- Holds a bearing of a 770 kg upright flywheel in its vacuum housing. The same part serves top and bottom, and is changed on site.
- Datum: the end plate's seat round the port, positive inward. Port 130 mm; six M10 threads on a 164 mm circle; O-ring in the plate, 140 mm. The lower plate's recess is 190 mm across.
- Bearing, 95 mm outside, from 70 to 88 mm, in a floating sleeve from 68 mm. The sleeve's O-rings need a 103.2 mm bore.
- A washer, 82 x 89.5 mm, backs the bearing at 68 mm.
- Retaining ring: 2 mm pilot, its face at 88.7 mm; four M6 screws, 116 mm circle.
- Outside: flat cover, 128 mm, same screw pattern, 3 mm O-ring.
- A 76 mm speed target passes through.
- M8 temperature and strain sensors.
- Worst axial load 7.9 kN, preload included.
- 200 a year.

This part centres the rotor, so what counts is that its outside and the sleeve's seat share one axis. I turn it from heat-treated hollow bar and grind both in one holding. The body is 129.97 mm, a close sliding fit in the port, so it can be pulled out on site.

A wheel can't reach into a sharp corner. A 0.5 mm radius left at the flange would ride on the port's edge and hold the flange about 0.4 mm off its seat. So I turn a relief groove, 2 mm wide and 0.3 mm deep, in the body next to the flange and another in the seat next to its shoulder. A tool radius of 0.2 mm keeps the grooves' corners below the ground faces. The seat's groove ends at 70 mm, short of the sleeve's first O-ring.

The bore is 82 mm, which passes the 76 mm target and leaves a shoulder behind the washer. If the whole load rests there, 7.9 kN on 1,010 mm² is 7.8 MPa.

The 103.2 mm seat runs from that shoulder to the nose at 90.7 mm. With the retaining ring's 2 mm pilot inside, the bearing keeps 0.7 mm of float.

The flange is 186 mm across and 18 mm thick. Both sensors' threads lie between its screws, and every thread is blind. The four M6 threads at the back hold the cover, and take a puller once it is off. A groove there holds the cover's O-ring, so the cover can stay flat.

The model, in FreeCAD:

```python
"""Bearing cartridge."""

import math
import FreeCAD as App
import Part
from FreeCAD import Vector

PITCH = {4: 0.7, 5: 0.8, 6: 1, 8: 1.25, 10: 1.5, 12: 1.75, 16: 2, 24: 3}  # ISO 261 coarse threads
CLEAR = {4: 4.5, 5: 5.5, 6: 6.6, 8: 9, 10: 11, 12: 13.5, 16: 17.5, 24: 26}  # ISO 273 medium holes
COVER_CORD = 3
BEARING_B = 18
CARTRIDGE_D, CARTRIDGE_L, CARTRIDGE_BORE, CARTRIDGE_FLANGE, CARTRIDGE_FLANGE_T = 130, 88, 82, 186, 18
CARTRIDGE_BOLTS, CARTRIDGE_BOLT_R, COVER_SCREWS, COVER_SCREW_R = 6, 82, 4, 58
SLEEVE_SEAT = 103.2
SHIM_T = 2
BEARING_FLOAT, RING_PILOT = 0.7, (SLEEVE_SEAT - 0.03, 2)  # g6 in the sleeve's seat
CARTRIDGE_NOSE = CARTRIDGE_L + BEARING_FLOAT + RING_PILOT[1]
COVER_SEAL_R = 46.5
COVER_THREAD = 12
PROBE_THREAD = 11
RELIEF_W, RELIEF_DEEP = 2, 0.3  # grooves in which the grinding wheels run out


def polar(r, angle):
    return r * math.cos(math.radians(angle)), r * math.sin(math.radians(angle))


def circle(r, count, start=0):
    return [polar(r, start + k * 360 / count) for k in range(count)]


CARTRIDGE_HOLES = circle(CARTRIDGE_BOLT_R, CARTRIDGE_BOLTS)
COVER_HOLES = circle(COVER_SCREW_R, COVER_SCREWS, 45)
PROBE_AT, STRAIN_AT = circle(CARTRIDGE_BOLT_R, CARTRIDGE_BOLTS, 180 / CARTRIDGE_BOLTS)[:2]


def holes(points, d, z0, z1):
    return [Part.makeCylinder(d / 2, z1 - z0, Vector(x, y, z0)) for x, y in points]


def tapped(points, d, mouth, end):
    """Blind threads from the mouth to their end, with the core hole two pitches deeper."""
    thread = holes(points, d, *sorted((mouth, end)))
    core = holes(points, round(d - PITCH[d], 1), *sorted((end, end + math.copysign(2 * PITCH[d], end - mouth))))
    return thread + core


def turned(points):
    section = Part.Face(Part.makePolygon([Vector(x, 0, z) for x, z in points + points[:1]]))
    return section.revolve(Vector(0, 0, 0), Vector(0, 0, 1), 360)


def seal_section(r, cord, face, way):
    """A face groove that squeezes its O-ring by a fifth; the ring lies against the wall on the vacuum's side."""
    inner, outer, floor = r - 0.5 * cord, r + 0.7 * cord, face + way * 0.8 * cord
    return [(inner, face), (outer, face), (outer, floor), (inner, floor)]


def seal_groove(r, cord, face, way):
    return turned(seal_section(r, cord, face, way))


CARTRIDGE_FIT, CARTRIDGE_SHOULDER = CARTRIDGE_D - 0.03, CARTRIDGE_L - BEARING_B - SHIM_T  # g6 in the end plate's port

body, bore, seat, back = CARTRIDGE_FIT / 2, CARTRIDGE_BORE / 2, SLEEVE_SEAT / 2, -CARTRIDGE_FLANGE_T
cartridge = turned([(bore, back), (CARTRIDGE_FLANGE / 2, back), (CARTRIDGE_FLANGE / 2, 0),
                    (body - RELIEF_DEEP, 0), (body - RELIEF_DEEP, RELIEF_W), (body, RELIEF_W), (body, CARTRIDGE_NOSE - 3), (body - 1, CARTRIDGE_NOSE),
                    (seat + 0.5, CARTRIDGE_NOSE), (seat, CARTRIDGE_NOSE - 0.5), (seat, CARTRIDGE_SHOULDER + RELIEF_W),
                    (seat + RELIEF_DEEP, CARTRIDGE_SHOULDER + RELIEF_W), (seat + RELIEF_DEEP, CARTRIDGE_SHOULDER), (bore, CARTRIDGE_SHOULDER)])

cuts = [seal_groove(COVER_SEAL_R, COVER_CORD, back, 1)]
cuts += holes(CARTRIDGE_HOLES, CLEAR[10], back, 0)
cuts += tapped(COVER_HOLES, 6, back, back + COVER_THREAD)  # for the cover, or the puller
cuts += tapped(COVER_HOLES, 6, CARTRIDGE_NOSE, CARTRIDGE_NOSE - COVER_THREAD)
cuts += tapped([PROBE_AT, STRAIN_AT], 8, back, back + PROBE_THREAD)
for tool in cuts:
    cartridge = cartridge.cut(tool)

result = cartridge
Part.show(result)
```
